- Carries one side of a hot oven chamber of about 60 kg. The chamber is pushed in along two such tracks from behind, then bolted down through them.
- Each track lies in a steel channel, 84 mm wide inside, whose flanges rise 17 mm above its floor. The 8 mm thick feet are guided by these flanges.
- Datum: centre of the front foot, when home. The rear foot is 160 mm behind it. Feet are 36 mm long. The channel ends 414 mm behind the datum.
- A 12 mm sleeve round the bolt passes down from the underside of most feet, through the track, and moves up to 2.2 mm with the heat.
- The track must stop the front foot, and keep the chamber's heat from the cabinet.
- The channel's floor may be drilled. Heads of caster screws, 14 mm wide and 2.2 mm high, stand on it 29 mm to either side of its middle, 339 and 397 mm behind the datum.
- 1,000 a year.

The track has to bear weight, slide and insulate at once. GPO-3, a glass-polyester laminate, does all three; it conducts heat about a fiftieth as well as stainless steel. It comes as strip, so sawing and drilling finish the part.

It is 40 mm wide, which clears the caster screws' heads by 2 mm on each side, and 10 mm thick. That leaves 7 mm of the channel's flanges beside the feet, enough to steer them. It runs 450 mm, right to the channel's rear end, so the feet land on it at once.

Holes of 20 mm at both feet give a 12 mm sleeve 4 mm on every side, well over the 2.2 mm it moves.

Two M6 screws hold it to the channel. The front one stands 23 mm ahead of the datum. Its 10 mm head meets the foot's front edge and is the stop. The rear screw is countersunk 0.5 mm below the surface, so the feet pass over it.

The model, in build123d:

```python
"""Chamber slide. The chamber is pushed in along two of them, up to the heads of their front screws; they keep its heat from the base. y runs to the back, with the datum, the centre of the front foot, at y = 58.2; z = 0 is the channel's floor"""

from build123d import *

OVEN_W = 674
FRONT_Y = -102
MID_X = OVEN_W / 2
SKIN = 1.2
RUNNER_Y = (-94, 472)
CASTER_SPREAD = 277
AIR_GAP = 15
MOUTH_Y = FRONT_Y + SKIN + AIR_GAP
RIB_Y = (144, 304)
FOOT_W = 36
SLIDE_W, SLIDE_T, SLIDE_Y, SLIDE_SCREW_Y, SLIDE_SINK = 40, 10, (22, RUNNER_Y[1]), 350, 0.5
SLEEVE_WAY = 20
CLEAR = {3: 3.4, 4: 4.5, 5: 5.5, 6: 6.6, 8: 9}
COUNTERSINK = {d: 2.24 * d for d in (4, 6)}  # ISO 10642
UP = (Align.CENTER, Align.CENTER, Align.MIN)


def block(xs, ys, zs, mode=Mode.ADD):
    """A box between two values on each axis."""
    with Locations(tuple(sum(span) / 2 for span in (xs, ys, zs))):
        Box(*[abs(b - a) for a, b in (xs, ys, zs)], mode=mode)


def bores(diameter, points, span, plane=Plane.XY, mode=Mode.SUBTRACT):
    """Round holes, or bosses, at points of a plane, between two heights over it."""
    with Locations(*[plane.location * Pos(u, v, min(span)) for u, v in points]):
        Cylinder(diameter / 2, abs(span[1] - span[0]), align=UP, mode=mode)


LEG_HOLES = [(MID_X + s * CASTER_SPREAD, MOUTH_Y + y) for y in RIB_Y for s in (-1, 1)]
FIXED_FOOT = LEG_HOLES[1]  # a front foot, the one without a sleeve
SLIDE_STOP_Y = FIXED_FOOT[1] - FOOT_W / 2 - 5

through = (0, SLIDE_T)
with BuildPart() as part:
    block((-SLIDE_W / 2, SLIDE_W / 2), SLIDE_Y, through)
    bores(SLEEVE_WAY, [(0, MOUTH_Y + y) for y in RIB_Y], through)
    bores(CLEAR[6], [(0, SLIDE_STOP_Y)], through)
    with Locations((0, SLIDE_SCREW_Y, SLIDE_T)):
        CounterSinkHole(CLEAR[6] / 2, COUNTERSINK[6] / 2 + SLIDE_SINK, counter_sink_angle=90)

result = part.part
```
